Warm air leaves a benchtop instrument through its back, which also holds the data sockets; 100 a year are needed. With x rightwards from the centre, seen from the front, and z from the bench, it lies against two side frames, under the flanges of side covers and roof: M4 screws pass through covers and panel into the frames at x ±204.5, z 60, 250 and 440, and two from the roof at x ±150, z 482 need threads. Two 120 mm fans with screws on a 105 mm square sit inside at x ±90, z 185 and must be safe from fingers; a 22 mm socket for 1.5 mm sheet snaps in at x -40, z 400, and a USB-B socket looks out at x 37, z 295; base, covers and roof leave z 31 to 495.5 and x ±218.5, with 20.5 mm upper corners. The instrument runs on 230 V mains, so the panel needs two 6.3 mm earth tags on its inner face: one at x -165, z 70 for its own earth lead, and one at x 120, z 400 for the lead on to the roof.

Nothing here needs a bend: frames and cover flanges clamp the panel along its edges. So it is a flat piece of 1.5 mm DC01 steel, laser-cut and powder-coated. The snap-in socket also asks for that thickness. Powder insulates, so the clamped edges can't be trusted to earth the panel: the two earth tags, bought parts that the program leaves out, are welded on before coating and capped during it.

Each fan blows through 15 rows of two slots. The slots are 4 mm high, too narrow for a finger, with 3 mm of steel between the rows. Their lengths follow a circle, so they use the fan's round mouth. Together they open about 5240 mm² per fan, half of the 116 mm mouth.

The fan screws pass through 6 mm holes, and the cover screws through 5 mm holes. For the roof, two 5.4 mm holes take pressed-in M4 nuts, because 1.5 mm of sheet holds only two turns of an M4 thread.

The outline stays 2.5 mm inside covers and roof, and its 18 mm top corners keep the same distance. The USB-B window is 15 x 14 mm.

CAD program (FreeCAD, mm):

```python
"""Rear panel."""

import FreeCAD as App
import Part
from FreeCAD import Vector

HALF = 220
TOP = 497
FOOT_H, BASE_T = 18, 13
FLOOR = FOOT_H + BASE_T
GAP = 0.5
ROOF_R = 22
SHEET = 1.5
SIDES = (-1, 1)
FRAME_T = 8
COVER_POST = 10
FRAME_OUT = HALF - SHEET - COVER_POST
FRAME_X = FRAME_OUT - FRAME_T
EDGE_X = FRAME_X + FRAME_T / 2
COVER_BACKS = (60, 250, 440)
ROOF_SCREWS = (-150, 150)
ROOF_SCREW_Z = 482
TRAY_Z = 280
EXHAUSTS = [(-90, 185), (90, 185)]
EXHAUST_PITCH = 105
MAIN_AT = (55, 568)
MAIN_Z = TRAY_Z + 8
BOARD_T = 1.6
USB_X, COUPLER_AT = -18, (-40, 400)


def square(pitch, centres=((0, 0),)):
    return [(u + i * pitch / 2, v + j * pitch / 2) for u, v in centres for i in SIDES for j in SIDES]


def moved(points, *centres):
    return [(u + x, v + y) for u, v in centres for x, y in points]


def row(values, v=0):
    return [(u, v) for u in values]


def patch(u, v):
    return Part.makeBox(u[1] - u[0], SHEET, v[1] - v[0], Vector(u[0], 0, v[0]))


def upright(edge):
    """True for an edge that runs through the sheet."""
    return edge.BoundBox.YLength > SHEET / 2


def slot(u, v, length, width):
    r = width / 2
    a = length / 2 - r
    p1, p2 = Vector(u - a, 0, v - r), Vector(u + a, 0, v - r)
    p3, p4 = Vector(u + a, 0, v + r), Vector(u - a, 0, v + r)
    wire = Part.Wire([
        Part.LineSegment(p1, p2).toShape(),
        Part.Arc(p2, Vector(u + a + r, 0, v), p3).toShape(),
        Part.LineSegment(p3, p4).toShape(),
        Part.Arc(p4, Vector(u - a - r, 0, v), p1).toShape(),
    ])
    return Part.Face(wire).extrude(Vector(0, SHEET, 0))


def pierce(points, d):
    return [Part.makeCylinder(d / 2, SHEET, Vector(u, 0, v), Vector(0, 1, 0)) for u, v in points]


panel = patch((4 - HALF, HALF - 4), (FLOOR + GAP, TOP - 4))
panel = panel.makeFillet(ROOF_R - 4, [e for e in panel.Edges if upright(e) and e.CenterOfMass.z > TOP - 5])

cuts = []
for z in range(-49, 50, 7):
    length = round((57**2 - z**2) ** 0.5) - 3
    pair = [(s * (length + 6) / 2, z) for s in SIDES]
    cuts += [slot(u, v, length, 4) for u, v in moved(pair, *EXHAUSTS)]
cuts += pierce(square(EXHAUST_PITCH, EXHAUSTS), 6)
cuts += pierce([(s * EDGE_X, z) for s in SIDES for z in COVER_BACKS], 5)
cuts += pierce(row(ROOF_SCREWS, ROOF_SCREW_Z), 5.4)
cuts += pierce([COUPLER_AT], 22.2)

# USB-B
x, z = MAIN_AT[0] + USB_X, MAIN_Z + BOARD_T + 5.5
usb = patch((x - 7.5, x + 7.5), (z - 7, z + 7))
cuts.append(usb.makeFillet(1, [e for e in usb.Edges if upright(e)]))

result = panel.cut(cuts)
Part.show(result)
```
